Two parallel posts carry the sensor head of a greenhouse robot and slide up and down with it. Design one post. Heights are from the stop in its lower seat.

- Lower end: a split clamp with a 32.05 mm bore, 27 mm deep.
- Upper end: the same kind of clamp, whose stop lies at 1,076 mm.
- Between them the post slides 600 mm through two dry polymer bushes, made for 32 mm shafts, with a rubber wiper above. It enters these from below.
- At full height the upper clamp begins 720 mm above the upper bush. A knock on the head then puts 50 N sideways on each post, acting 830 mm above that bush. Taken as held rigidly at the bush, the post may bend by 7 mm at most there.
- Moving mass matters, since a small motor lifts everything.
- Humid air, no lubrication; 60 a year.

The bushes and clamps fix 32 mm outside and 1,076 mm of length. What is left to choose is the wall, the metal and the surface.

I take 6061-T6 tube with a 2.5 mm wall, which weighs 0.67 kg. Its second moment is 25,400 mm⁴, so the knock bends it 50 × 830³/(3 × 69,000 × 25,400) = 5.4 mm, inside the 7 mm allowed. The stress at the bush is 41,500/1,590 = 26 MPa.

Bare aluminium would wear in dry bushes, so the tube is hard anodised. That also deals with the damp. A layer of 0.05 mm grows outward by half its thickness, so it adds 0.05 mm to the diameter, which is all the play that a 32.05 mm clamp leaves round a 32 mm tube. The 32 mm is therefore the size after anodising: the tube is ground to 31.93 ± 0.02 mm before it, and comes out at 31.96 to 32.00 mm.

The making is then a tube ground outside, cut to length, chamfered and anodised. Both outer ends get a 0.8 mm chamfer, so that the post enters bushes and clamps easily and doesn't cut the wiper's lip on its way through. There are no cross holes, because the clamps hold by friction.

The model, in build123d:

```python
"""Post."""

from build123d import *

LOW = (Align.CENTER, Align.CENTER, Align.MIN)
TUBE = 40
PLATE = 10
FRAME_LOW = 178
FRAME_TOP = FRAME_LOW + TUBE
POST_D = 32
POST_WALL = 2.5
POST_LEAD_IN = 0.8
LIFT_DOWN = 10
FOOT_Z = FRAME_TOP + PLATE
FOOT_T = 12
FOOT_TOP = FOOT_Z + FOOT_T
CLAMP_H = 30
CLAMP_LIP = 3
LOW_BUFFER_H = 30
YOKE_Z = FOOT_TOP + LOW_BUFFER_H + LIFT_DOWN
HEAD_Z = 1328
HEAD_FLOOR_T = 4
POST_Z = YOKE_Z + CLAMP_LIP
POST_L = HEAD_Z + HEAD_FLOOR_T + CLAMP_H - CLAMP_LIP - POST_Z

with BuildPart() as post:
    Cylinder(POST_D / 2, POST_L, align=LOW)
    chamfer(post.edges().filter_by(GeomType.CIRCLE), POST_LEAD_IN)
    Hole(POST_D / 2 - POST_WALL)

result = post.part
```
